This gear takes the torque of a 2 kW servo motor to the wheel that, through a reducer, turns a robot on its base. Measured from the motor's flange, the Ø22 shaft has a shoulder at 6 mm and ends at 55 mm; it has a 6 mm key and an M6 thread in its end for a Ø30 washer. The wheel has 76 teeth of module 2, thinned by 0.04 mm, lies from 41 to 57 mm and runs 102 mm from the shaft's axis. The gear enters with the motor through a Ø62 hole. It sees 3,000 rpm and 19 N m at peak, both ways, in grease, and the pair may have 0.08 mm of backlash. We need 1,000 a year, from a shop that hobs gears but can't grind them.

The centre distance fixes the teeth: 2 × 102 / 2 − 76 = 26. Their tips are at Ø56, which passes the Ø62 hole.

The peak force at the teeth is 19 N m / 26 mm = 730 N. I estimate 560 MPa on the flanks against 700 for 42CrMo4 at 30 HRC. So I buy the bar already heat-treated, turn it, broach the keyway, grind the bore and hob last on that bore. Nothing distorts the flanks afterwards, and no gear grinding is needed. The teeth are thinned by 0.04 mm, this gear's half of the backlash.

The toothed part is 18 mm wide and overlaps the wheel by 1 mm at each end. A Ø38 hub reaches back to the shaft's shoulder, for 52 mm in all. That is 3 mm past the shaft's end, so the washer clamps the gear and not the shaft. Over the keyway the hub still has 5.2 mm of steel.

The model, in CadQuery:

```python
"""Motor pinion. Its toothed end lies on z = 0, 58 mm from the motor's flange; +z points to the motor."""

import math
import cadquery as cq

LEAD = 0.5  # lead-in chamfers
MODULE = 2
PINION_TEETH = 26
BACKLASH = 0.04
PINION_W, PINION_L, PINION_HUB = 18, 52, 38
MOTOR_SHAFT = (22, 55)  # diameter, length
MOTOR_KEY = (6, 32)  # width, length; DIN 6885 A


def gear_outline(teeth):
    """Involute teeth of 20 degrees, with a tooth on +x."""
    pitch = MODULE * teeth / 2
    base, root, tip = pitch * math.cos(math.radians(20)), pitch - 1.25 * MODULE, pitch + MODULE
    involute = lambda r: math.tan(math.acos(base / r)) - math.acos(base / r)
    half = lambda r: (math.pi * MODULE / 2 - BACKLASH) / (2 * pitch) + involute(pitch) - involute(max(r, base))
    start, step = max(base, root), 2 * math.pi / teeth
    outline = cq.Workplane("XY").moveTo(root * math.cos(half(root)), -root * math.sin(half(root)))
    for k in range(teeth):
        at = lambda r, angle: (r * math.cos(k * step + angle), r * math.sin(k * step + angle))
        if start > root:
            outline = outline.lineTo(*at(start, -half(start)))
        outline = (
            outline.threePointArc(at(pitch, -half(pitch)), at(tip, -half(tip)))
            .threePointArc(at(tip, 0), at(tip, half(tip)))
            .threePointArc(at(pitch, half(pitch)), at(start, half(start)))
        )
        if start > root:
            outline = outline.lineTo(*at(root, half(root)))
        outline = outline.threePointArc(at(root, step / 2), at(root, step - half(root)))
    return outline.close()


def keyway_top(shaft, key):
    return shaft / 2 + key / 2 - 0.2  # DIN 6885


def keyway(shaft, key, start, end):
    return (
        cq.Workplane("XY", origin=(0, 0, start))
        .box(keyway_top(shaft, key), key, end - start, centered=(False, True, False))
    )


hub = (
    cq.Workplane("XZ")
    .polyline([
        (0, PINION_W),
        (PINION_HUB / 2 + 1, PINION_W),
        (PINION_HUB / 2, PINION_W + 1),
        (PINION_HUB / 2, PINION_L - 1),
        (PINION_HUB / 2 - 1, PINION_L),
        (0, PINION_L),
    ])
    .close()
    .revolve(360, (0, 0, 0), (0, 1, 0))
)

pinion = (
    gear_outline(PINION_TEETH)
    .extrude(PINION_W)
    .union(hub)
    .faces(">Z")
    .workplane(origin=(0, 0, PINION_L))
    .hole(MOTOR_SHAFT[0])
    .faces(">Z")
    .edges(cq.selectors.RadiusNthSelector(0))
    .chamfer(LEAD)
    .cut(keyway(MOTOR_SHAFT[0], MOTOR_KEY[0], 0, PINION_L))
)

result = pinion
```
